We bolt the display's back wall to the deck below and the roof above through its two hollow corner posts. Each post end needs a cap to take the screws.

- The post is a welded box of thin steel, 38.2 by 71.2 mm inside, with inside bend radii up to 1 mm.
- Two M5 screws come in along the post, 23 mm either side of the centre on the long axis. They pass 1 to 1.5 mm of sheet.
- At three of the four ends, cables run through the centre in a flanged rubber bush made for a 25 mm hole.
- Allow 100 N along the post. The screws are undone for service.

The inside of the post can't be reached once it is closed. Yearly need: 2,000.

With the post closed, no nut can be held inside, so the cap itself has to be threaded. A 5 mm plate of S235 gives M5 a full diameter of thread, far more than 100 N needs, and welds readily to the thin box.

The plate is 38.0 by 71.0 mm, 0.1 mm clear on each side, so it drops in and the weld has almost no gap to fill. Corners of 1.5 mm radius clear the post's bends.

The 25 mm centre hole leaves 6.5 mm of plate on each long side and 8 mm to each screw hole. Outline and centre hole are laser cut. The screw holes are drilled and tapped after welding, so heat does not distort the threads and their position follows the finished post.

CAD program (FreeCAD, mm):

```python
"""Post cap."""

import FreeCAD as App
import Part
from FreeCAD import Vector

THIN = 1
BACK_T = 0.8
LOOM_HOLE = 25
HY = 280
POST_W = 40
POST_Y = 207
POST_INSIDE = (POST_W - THIN - BACK_T, HY - POST_Y - THIN - BACK_T)
CAP_SIZE, CAP_T, CAP_SCREW_Y = [size - 0.2 for size in POST_INSIDE], 5, 23

width, length = CAP_SIZE
part = Part.makeBox(width, length, CAP_T, Vector(-width / 2, -length / 2, 0))
part = part.makeFillet(1.5, [e for e in part.Edges if e.BoundBox.ZLength > CAP_T / 2])

holes = [Part.makeCylinder(LOOM_HOLE / 2, CAP_T + 2, Vector(0, 0, -1))]
for y in (-CAP_SCREW_Y, CAP_SCREW_Y):
    holes.append(Part.makeCylinder(5 / 2, CAP_T + 2, Vector(0, y, -1)))  # M5

result = part.cut(holes)
Part.show(result)
```
